This plate is the floor of a small quadcopter and ties its four arms together. 300 are needed a year. Positions are in mm from the centre of the board stack, x right, y forward.

- Arm roots lie on top, held by M3 screws from below at (±10, ±35.5) and (±18.5, ±27).
- At full thrust the inner ends of each pair of roots press down near x = 0, y = ±31 with up to 366 N together.
- M3 screws from below hold posts at (±16, 73) and (±9.5, −87.2).
- Four M3 screws standing on a 30.5 square at the centre must hold by themselves. They reach 23 above the plate.
- Other boards need M2 holes on a 20 square there, and both patterns again round (0, −61).
- Two upright plates, 2 thick, have tabs 6 long and 1.8 deep at (±11, 82).
- A strap needs two slots at (±9, 0), 13 long fore and aft and 5 wide.
- Wet grass and crashes; weight matters. No carbon sheet can be cut.

The arm roots decide the material. Their 366 N acts midway between screws 20 mm apart, so the moment is 366 × 20/4 = 1830 N·mm. The solid strip there is about 14 mm wide. At 2 mm thick its stress is near 196 MPa, two fifths of the yield strength of 7075-T6 but more than a phenolic laminate would bear. I rout the plate from 2 mm sheet and anodise it against damp.

Between the loaded places I cut windows and leave ribs. Lobes at the roots bring the width to about 49 mm and leave 2.6 mm of metal outside the outer screws. The stack screws run through press nuts, so those four holes are 4.1 mm for a 4.2 mm serrated shank. The other M3 holes are 3.2 mm; those for arms and posts have a small lead-in underneath. The tab slots are 2.1 × 7.6 mm. Their 0.8 mm corner radius lets a 1.5 mm cutter make them. In slots 7.1 mm long the tabs' corners would reach 0.25 mm into those radii and clear them by only 0.01 mm, which routing and anodising can use up. At 7.6 mm the radii begin where the tabs end, and the corners keep the 0.05 mm that the tabs have at each side.

The part in CadQuery (millimetres):

```python
"""Bottom plate."""

import cadquery as cq

DECK_T = 2
SMALL_T = 2  # thickness of the upright camera plates
NOSE_POST = (16, 73)
TAIL_POST = (9.5, -87.2)
ROOT_INNER = (10, 35.5)  # the two screws of a front arm; those of a rear arm lie at -y
ROOT_OUTER = (18.5, 27)
STACK = 30.5  # flight controller standard, 30.5 x 30.5 for M3
SMALL_STACK = 20  # flight controller standard, 20 x 20 for M2
REAR_BAY_Y = -61
M3_HOLE = 3.2
M2_HOLE = 2.1
NUT_HOLE = 4.1  # 0.1 under the serrated shank of an M3 press nut
LEAD_IN = 0.3  # chamfer where a screw enters
CORNER_R = 0.8  # least inside radius of a routed window
BOTTOM_EDGE = [(0, 88.2, 20), (7.5, 87.3, 2), (10.5, 89.7, 2), (16, 86, 8), (20.3, 77, 12), (20, 70.5, 3), (15.8, 66.5, 2),
               (16.6, 41.5, 2), (24.8, 30, 2), (19.2, 19, 2), (19.2, 11, 2), (17, 8.5, 2), (17, -8.5, 2), (19.2, -11, 2),
               (19.2, -19, 2), (24.8, -30, 2), (18, -38.5, 2), (18, -47, 2), (12.3, -52, 2), (11.7, -68.5, 2), (19.2, -76.3, 2.5),
               (13.4, -82, 2), (13, -90.5, 2), (7, -93.3, 2), (0, -89.5, 5)]
BOTTOM_WINDOWS = [[(1.5, 42), (9.5, 46.5), (9.5, 59), (1.5, 58.5)],
                  [(1.5, 61), (9, 61.3), (8.6, 68.3), (1.5, 70.5)],
                  [(1.5, 72.8), (8.2, 71), (7.5, 77.5), (1.5, 80.8)],
                  [(1.5, -40), (5, -40), (6.8, -54), (1.5, -54)],
                  [(1.5, -57), (6.8, -57), (5.5, -67), (1.5, -67)]]
STACK_WINDOW = [(1.5, 10.5), (1.5, 25.5), (11.5, 21), (10.5, 14), (5.5, 8.5)]
MIDDLE_WINDOW = [(0, 8), (4.5, 5), (4.5, -5), (0, -8)]
TAIL_WINDOW = [(0, -72), (5, -74), (5, -82.5), (0, -83.5)]
STRAP_SLOT_X, STRAP_SLOT_L, STRAP_SLOT_W = 9, 13, 5
CAMERA_GAP = 20  # 19 to 20 mm micro FPV camera, M2 side screws
FOOT_TAB = (82, 6)  # middle and length
TAB_PLAY, TAB_END_ROOM = 0.1, CORNER_R  # the slot's round corners begin where the tab ends


def pair(point):
    """A point of the right side and its twin on the left."""
    return [point, (-point[0], point[1])]


def aft(corner):
    """A corner of the front half, mirrored into the rear half."""
    return (corner[0], -corner[1], *corner[2:])


def both_sides(half):
    """The whole outline from its right half, which starts and ends on the centre line."""
    return half + [(-x, *rest) for x, *rest in half[-2:0:-1]]


def square(side, y=0):
    return [(sx * side / 2, y + sy * side / 2) for sx in (1, -1) for sy in (1, -1)]


def outline(corners, radius=0):
    """A face through corners (x, y) or (x, y, radius); radius rounds those that name none."""
    face = cq.Sketch().polygon([c[:2] for c in corners + corners[:1]])
    for x, y, *own in corners:
        if r := own[0] if own else radius:
            face = face.reset().vertices(cq.selectors.NearestToPointSelector((x, y, 0))).fillet(r)
    return face.reset()


def left_and_right(corners, radius=CORNER_R):
    return [outline([(side * x, *rest) for x, *rest in corners], radius) for side in (1, -1)]


def tab_slots(y, length):
    """Seats for the tabs of both camera plates."""
    return (
        cq.Sketch()
        .push(pair(((CAMERA_GAP + SMALL_T) / 2, y)))
        .rect(SMALL_T + TAB_PLAY, length + 2 * TAB_END_ROOM)
        .reset()
        .vertices()
        .fillet(CORNER_R)
        .reset()
    )


ROOT_POSTS = pair(ROOT_INNER) + pair(aft(ROOT_OUTER))
ROOT_NUTS = pair(ROOT_OUTER) + pair(aft(ROOT_INNER))
END_POSTS = pair(NOSE_POST) + pair(TAIL_POST)

windows = [tab_slots(*FOOT_TAB)]
for window in BOTTOM_WINDOWS + [STACK_WINDOW, [aft(c) for c in STACK_WINDOW]]:
    windows += left_and_right(window, 1)
for window in (MIDDLE_WINDOW, TAIL_WINDOW):
    windows.append(outline(both_sides(window), 1.5))

plate = (
    cq.Workplane("XY")
    .placeSketch(outline(both_sides(BOTTOM_EDGE)))
    .extrude(DECK_T)
    .cut(cq.Workplane("XY").placeSketch(*windows).extrude(DECK_T))
    .pushPoints(pair((STRAP_SLOT_X, 0)))
    .slot2D(STRAP_SLOT_L, STRAP_SLOT_W, 90)
    .cutBlind(DECK_T)
)

# all holes are drilled from below; x is reversed there, but every pattern is symmetric
underside = cq.Workplane(cq.Plane(origin=(0, 0, 0), xDir=(-1, 0, 0), normal=(0, 0, -1)))
plate = (
    plate.copyWorkplane(underside)
    .pushPoints(END_POSTS + ROOT_POSTS + ROOT_NUTS)
    .cskHole(M3_HOLE, M3_HOLE + 2 * LEAD_IN, 90)
    .pushPoints(square(STACK, REAR_BAY_Y))
    .hole(M3_HOLE)
    .pushPoints(square(STACK))
    .hole(NUT_HOLE)
    .pushPoints(square(SMALL_STACK) + square(SMALL_STACK, REAR_BAY_Y))
    .hole(M2_HOLE)
)

result = plate
```
